House the circuit board that senses magnetic floor tape under an AGV. The first order is 200 a year, with no budget for a mould.

The board is 120 × 24 × 1.6 mm and stands upright across the cart, its middle 37 mm above the floor. Parts rise up to 7.5 mm from its rear face; soldered leads stand up to 2 mm out of its front. It will be potted in resin, poured from the rear, together with its 4 mm lead.

The case is screwed to a flat upright wall in front of it. Two M4 screws pass the wall 38 mm either side of the centre, 60 mm above the floor. That wall is 136 mm wide, and a shelf closes the space above at 76 mm.

Keep the underside at least 18 mm off the floor. Wet mops and dust reach it. The tape's field must pass to the sensors undisturbed.

ABS doesn't affect the field, mills cleanly and gives the resin a surface to hold. The case is a block of 134 × 50 × 17 mm, cut from plate.

The pocket is 124 × 28 mm and 13 mm deep, leaving 2 mm round the board. With the tallest parts 9.1 mm above the pocket's floor, nearly 4 mm of resin covers them. A full pocket seals the board without a lid or gasket.

A recess of 116 × 20 mm, 2.5 mm deeper, takes the soldered leads. At 2 mm the longest would touch its floor; now they clear it by 0.5 mm. That leaves 1.5 mm of plastic, backed by the wall. The board rests on the 2 mm ledge round it, so it lies flat while the resin sets. It also shuts the recess, so fill that with resin first and press the board down into it. Air trapped there would bubble up and could leave water a way in. The pocket's 4 mm corners suit an ordinary end mill.

The pocket sits low in the block. Only 3 mm of plastic lies under it, and the underside is 20 mm off the floor. The thick part above it takes the two M4 threads, clear of the resin.

CAD program (CadQuery, mm):

```python
"""Guide case, drawn lying on its front face.

That face, at z = 0, meets the wall; z runs to the rear and y down toward the floor.
The origin lies in front of the board's middle, 37 mm above the floor.
"""

import cadquery as cq

BOTH = (1, -1)
GUIDE_FOOT = 20
GUIDE_SCREW_X = 38
GUIDE_SCREW_Z = 60
GUIDE_CASE = (134, 50, 17)
GUIDE_POCKET = (124, 28, 13)
GUIDE_BOARD_Z = 37
GUIDE_CORNER = 2
POCKET_CORNER = 4
GUIDE_RELIEF = (116, 20, 2.5)  # room for the sensors' leads, which stand up to 2 out


def rounded(width, height, depth, radius):
    return cq.Workplane("XY").box(width, height, depth, centered=(True, True, False)).edges("|Z").fillet(radius)


GUIDE_CASE_Y = GUIDE_BOARD_Z - GUIDE_FOOT - GUIDE_CASE[1] / 2
GUIDE_TAPS_XY = [(s * GUIDE_SCREW_X, GUIDE_BOARD_Z - GUIDE_SCREW_Z) for s in BOTH]

top = GUIDE_CASE[2]
pocket_floor = top - GUIDE_POCKET[2]
relief_floor = pocket_floor - GUIDE_RELIEF[2]

pocket = rounded(*GUIDE_POCKET, POCKET_CORNER).translate((0, 0, pocket_floor))
relief = rounded(*GUIDE_RELIEF[:2], top - relief_floor, POCKET_CORNER).translate((0, 0, relief_floor))

case = (
    rounded(*GUIDE_CASE, GUIDE_CORNER)
    .translate((0, GUIDE_CASE_Y, 0))
    .cut(pocket)
    .cut(relief)
    .faces(">Z")
    .workplane(origin=(0, 0, top))
    .pushPoints(GUIDE_TAPS_XY)
    .hole(4)
)

result = case
```
